Design the closing half of a small worm gearbox in a window cleaning robot. Datum is the output shaft's axis, with Z measured from the glass.

On the axis sits a 6 x 13 x 5 bearing, Z 38 to 43. It pushes 34 N away from the glass and about 65 N sideways. The worm lies along Y at X 23, Z 38. Its tip bearing, 3 x 7 x 3, sits between Y -2 and -5 and thrusts 25 N either way; the tip ends 1.3 beyond it. The worm wheel, 25.9 across, turns at (39.45, 5), Z 35 to 41. Gear pins of 3 mm end at Z 44, there and at (21.86, -9.42), where the gear's bush ends at Z 33.4.

The case meets you at Z 33 with 3 mm pegs at (-22, 11.5) and (51.5, -9.5), and screws at (-18, 18), (-8, -24.5), (48.5, -15). Its rim is 1.6 mm thick, and its inside follows a taut belt round circles of radius 19.4 on the axis, 18.35 at (21.86, -9.42), 13.8 at (39.45, 5) and 3 at (36.5, 16.4). Its motor wall, 25 wide at the joint, narrows 3 degrees a side and rises to Z 45 at Y 21. The ceiling is at Z 45.5. 100,000 a year.

Shaft, worm and both gear pins end here, so the lid is a bearing block as much as a cover. PA6-GF30 gives the stiffness, and injection moulding forms all but the finished bearing seat in one straight pull. For that, the 5.6 mm slot round the worm's tip, which cuts 0.3 mm into the boss of the pin at (21.86, -9.42), runs on down through the boss's end at Z 33.6. If it stopped with the yoke at Z 34.5, the lip left on the boss would lock the lid on the mould's core and pass the worm's tip with only 0.02 mm to spare. The tip now has 0.3 mm, and about 1.2 mm of the boss is left beside the pin's hole. Walls are 1.6 mm and the top lies at Z 45, 0.5 mm under the ceiling.

The shaft's bearing seat is bored to 13.01 mm. A 2 mm shoulder above it takes the 34 N.

The worm's bearing drops into a yoke that is open toward the case. Its slot is 3.04 mm long for a 3 mm bearing, and cheeks on both sides lap 0.7 mm over the outer ring, so thrust either way stays in the lid. The yoke is cut away round the wheel.

Blind holes close over the gear pins and support their free ends. The first peg hole is round and a light press fit. The second is stretched by 0.2 mm each way along the line between them, so it only sets the angle and tolerates moulding scatter.

The model, in FreeCAD:

```python
"""Gear lid. Its bearing's shoulder takes the pad's thrust, its yoke takes the worm's both ways, and its blind holes shut the pins in.
The case is filled with 2 g of PTFE grease before it goes on."""

import math
import FreeCAD as App
import Part
from FreeCAD import Vector

WALL = 2
THIN = 1.6                       # wall of gear cases, rings and small mouldings
DRAFT = 0.6                      # bosses, ribs and cored holes
CASE_DRAFT = 1
ROOT_R = 0.6
SHUT_OFF = 3                     # edges of openings in which the mould's halves shut on each other
BIG_CLEAR = 3.2
MODULE = 0.7
PINION_TEETH = 17
WHEEL_TEETH = 35
MIDDLE_TEETH = 48
OUTPUT_TEETH = 51
WORM_D = 8.4
WORM_L = 9
WORM_HUB_L = 5
WORM_BEARING = (3, 7, 3, 4.3)
WORM_NECK_L = 2.5
WORM_TIP_L = 1.3
MOTOR_X, MOTOR_Y, AXLE_Z = 23, 21, 38
WHEEL_AT = (MOTOR_X + (WORM_D + MODULE * WHEEL_TEETH) / 2, 5)
WORM_Y = WHEEL_AT[1] + WORM_L / 2 + WORM_HUB_L                             # the end of the worm's hub
JOURNAL_AT = WORM_HUB_L + WORM_L + WORM_NECK_L                             # from there to its bearing
OUTPUT_CENTRES = MODULE * (OUTPUT_TEETH + PINION_TEETH) / 2
MIDDLE_CENTRES = MODULE * (MIDDLE_TEETH + PINION_TEETH) / 2
WHEEL_REACH = math.hypot(*WHEEL_AT)
MIDDLE_ANGLE = math.atan2(WHEEL_AT[1], WHEEL_AT[0]) - math.acos(
    (OUTPUT_CENTRES ** 2 + WHEEL_REACH ** 2 - MIDDLE_CENTRES ** 2) / (2 * OUTPUT_CENTRES * WHEEL_REACH))
MIDDLE_AT = (OUTPUT_CENTRES * math.cos(MIDDLE_ANGLE), OUTPUT_CENTRES * math.sin(MIDDLE_ANGLE))
MIDDLE_Z = 23.4
WHEEL_W = 6
PIN_D, PIN_L, PIN_Z, PIN_BOSS = 3, 24, 20, 6.2
BUSH_L = 10
GEAR_ROOM, END_PLAY, SEAT_PLAY = 0.85, 0.2, 0.01           # the shaft's bearing seat is bored H7, the yoke is moulded
CASE_SPLIT = 33
CASE_TOP = 45
MOTOR_WALL_W = 25
CASE_SCREWS = [(-18, 18), (-8, -24.5), (48.5, -15)]
CASE_PEGS = [(-22, 11.5), (51.5, -9.5)]
PEG_D = 3
PEG_GRIP = 0.04
YOKE_Z, YOKE_CHEEK, YOKE_SLOT = 34.5, 1.35, 5.6
HIGH_BEARING, HIGH_BEARING_Z = (6, 13, 5, 8.2), 38         # 686, sealed
ORIGIN = [(0, 0)]


def tan(degrees):
    return math.tan(math.radians(degrees))


def polar(r, degrees):
    return Vector(r * math.cos(math.radians(degrees)), r * math.sin(math.radians(degrees)), 0)


def posts(places, root, tip, d):
    """Drafted bosses or cored bores from height root to height tip, d across at the tip."""
    length = abs(tip - root)
    return [Part.makeCone(d / 2 + length * tan(DRAFT), d / 2, length, Vector(x, y, root), Vector(0, 0, tip - root))
            for x, y in places]


def holes(places, z0, z1, d):
    return [Part.makeCylinder(d / 2, z1 - z0, Vector(x, y, z0)) for x, y in places]


def lead_ins(places, z, d, size=0.3):
    """Chamfers for the mouths of holes that run upward from height z."""
    return [Part.makeCone(d / 2 + size, d / 2 - size, 2 * size, Vector(x, y, z)) for x, y in places]


def seats(places, mouth, floor, d):
    """Bores that fit, and so have no draft."""
    return holes(places, mouth, floor, d) + lead_ins(places, mouth, d)


def block(x, y, root, tip, width, length, taper):
    """A drafted block from height root to height tip, centred on (x, y), width by length at the root."""
    wires = []
    for z, inset in ((root, 0), (tip, abs(tip - root) * tan(taper))):
        w, h = width / 2 - inset, length / 2 - inset
        wires.append(Part.makePolygon([Vector(x - w, y - h, z), Vector(x + w, y - h, z),
                                       Vector(x + w, y + h, z), Vector(x - w, y + h, z), Vector(x - w, y - h, z)]))
    return Part.makeLoft(wires, True, True)


def belt(circles, z):
    """The line of a taut belt round circles (x, y, r) that are listed anticlockwise."""
    runs = []
    for (x0, y0, r0), (x1, y1, r1) in zip(circles, circles[1:] + circles[:1]):
        runs.append(math.degrees(math.atan2(y1 - y0, x1 - x0) - math.acos((r0 - r1) / math.hypot(x1 - x0, y1 - y0))))
    edges = []
    for k, (x, y, r) in enumerate(circles):
        start = runs[k - 1]
        edges.append(Part.makeCircle(r, Vector(x, y, z), Vector(0, 0, 1), start, start + (runs[k] - start) % 360))
        x1, y1, r1 = circles[(k + 1) % len(circles)]
        edges.append(Part.makeLine(Vector(x, y, z) + polar(r, runs[k]), Vector(x1, y1, z) + polar(r1, runs[k])))
    return Part.Wire(edges)


def bars(lines, z, width, height):
    """Straight strips with round ends, each between two points."""
    return [Part.Face(belt([(a.x, a.y, width / 2), (b.x, b.y, width / 2)], z)).extrude(Vector(0, 0, height))
            for a, b in lines]


def case_outline(z, grow):
    def tip(teeth):
        return MODULE * (teeth / 2 + 1) + GEAR_ROOM + grow

    corner = (MOTOR_X + MOTOR_WALL_W / 2 + 1, MOTOR_Y - THIN - 3, 3 + grow)
    return belt([(0, 0, tip(OUTPUT_TEETH)), (*MIDDLE_AT, tip(MIDDLE_TEETH)), (*WHEEL_AT, tip(WHEEL_TEETH)), corner], z)


def case_body(top, grow):
    """The drafted body of the case from its split to height top."""
    inset = (top - CASE_SPLIT) * tan(CASE_DRAFT)
    return Part.makeLoft([case_outline(CASE_SPLIT, grow), case_outline(top, grow - inset)], True, True)


def case_ears(z):
    """Ears of the three screws and the two pegs."""
    centres = [(0, 0), (0, 0), (WHEEL_AT[0] - 10, 0), (0, 0), (WHEEL_AT[0] - 10, 0)]
    lines = []
    for p, c in zip(CASE_SCREWS + CASE_PEGS, centres):
        p, c = Vector(*p, 0), Vector(*c, 0)
        lines.append((p, p + (c - p).normalize() * 4.2))
    return bars(lines[:3], z, 7, WALL) + bars(lines[3:], z, 6.4, WALL)


def motor_wall_width(z):
    return MOTOR_WALL_W + 2 * (CASE_SPLIT - z) * tan(SHUT_OFF)


def motor_wall_gap():
    return block(MOTOR_X, MOTOR_Y, CASE_TOP, CASE_SPLIT - 1, motor_wall_width(CASE_TOP) + 0.6, 2 * THIN + 0.6, -SHUT_OFF)


def yoke_slot(d, y0, y1):
    """Room for a round of d on the worm's axis, open toward the case and flared there.
    It runs on to the joint, so that it leaves no lip on the middle pin's boss, which is longer than the yoke."""
    r, mouth, joint = d / 2, YOKE_Z - AXLE_Z, CASE_SPLIT - AXLE_Z
    points = [Vector(MOTOR_X + x, y0, AXLE_Z + z) for x, z in (
        (-r, 0), (-r, mouth + 1), (-r - 0.4, mouth), (-r - 0.4, joint),
        (r + 0.4, joint), (r + 0.4, mouth), (r, mouth + 1), (r, 0))]
    edges = [Part.makeLine(a, b) for a, b in zip(points, points[1:])]
    edges.append(Part.Arc(points[-1], Vector(MOTOR_X, y0, AXLE_Z + r), points[0]).toShape())
    return Part.Face(Part.Wire(edges)).extrude(Vector(0, y1 - y0, 0))


_, seat_d, seat_w, _ = HIGH_BEARING
roof = CASE_TOP - THIN
lid = case_body(CASE_TOP, THIN).fuse(case_ears(CASE_SPLIT)).removeSplitter()
room = case_body(roof, 0)
room = room.makeFillet(ROOT_R, [e for e in room.Edges if e.CenterOfMass.z > roof - 0.01])
lid = lid.cut(room)
lid = lid.cut(holes(CASE_SCREWS, CASE_SPLIT, CASE_SPLIT + WALL, BIG_CLEAR))
# the first peg centres the lid, the second turns it
lid = lid.cut(seats(CASE_PEGS[:1], CASE_SPLIT, CASE_SPLIT + WALL, PEG_D - PEG_GRIP))
first, second = [Vector(x, y, 0) for x, y in CASE_PEGS]
stretch = (second - first).normalize() * 0.2
lid = lid.cut(bars([(second - stretch, second + stretch)], CASE_SPLIT, PEG_D - PEG_GRIP, WALL))
lid = lid.cut(motor_wall_gap())

# yoke of the worm's bearing, clear of the wheel
_, race_d, race_w, _ = WORM_BEARING
near, far = WORM_Y - JOURNAL_AT + 0.02, WORM_Y - JOURNAL_AT - race_w - 0.02
yoke = block(MOTOR_X, (near + far) / 2, roof + 0.5, YOKE_Z,
             race_d + 2 * THIN + 0.2, near - far + 2 * (YOKE_CHEEK + 0.1), DRAFT)
lid = lid.fuse(yoke).removeSplitter()
lid = lid.cut(posts([WHEEL_AT], CASE_SPLIT + 1, roof - 1, MODULE * (WHEEL_TEETH + 2) + 1))

lid = lid.fuse(posts(ORIGIN, roof + 0.5, HIGH_BEARING_Z, seat_d + 2 * WALL)).removeSplitter()
lid = lid.cut(seats(ORIGIN, HIGH_BEARING_Z, HIGH_BEARING_Z + seat_w, seat_d + SEAT_PLAY))
lid = lid.cut(holes(ORIGIN, HIGH_BEARING_Z, CASE_TOP, seat_d - 2.4))
for place, tip in ((MIDDLE_AT, MIDDLE_Z + BUSH_L + END_PLAY), (WHEEL_AT, AXLE_Z + WHEEL_W / 2 + END_PLAY)):
    lid = lid.fuse(posts([place], roof + 0.5, tip, PIN_BOSS)).removeSplitter()
    lid = lid.cut(posts([place], tip, PIN_Z + PIN_L + END_PLAY, PIN_D + 0.02))
    lid = lid.cut(lead_ins([place], tip, PIN_D + 0.2))
lid = lid.cut(yoke_slot(race_d + SEAT_PLAY, near, far))
lid = lid.cut(yoke_slot(YOKE_SLOT, near + 2 * YOKE_CHEEK, far - WORM_TIP_L - 0.3))

result = lid.removeSplitter()
Part.show(result)
```
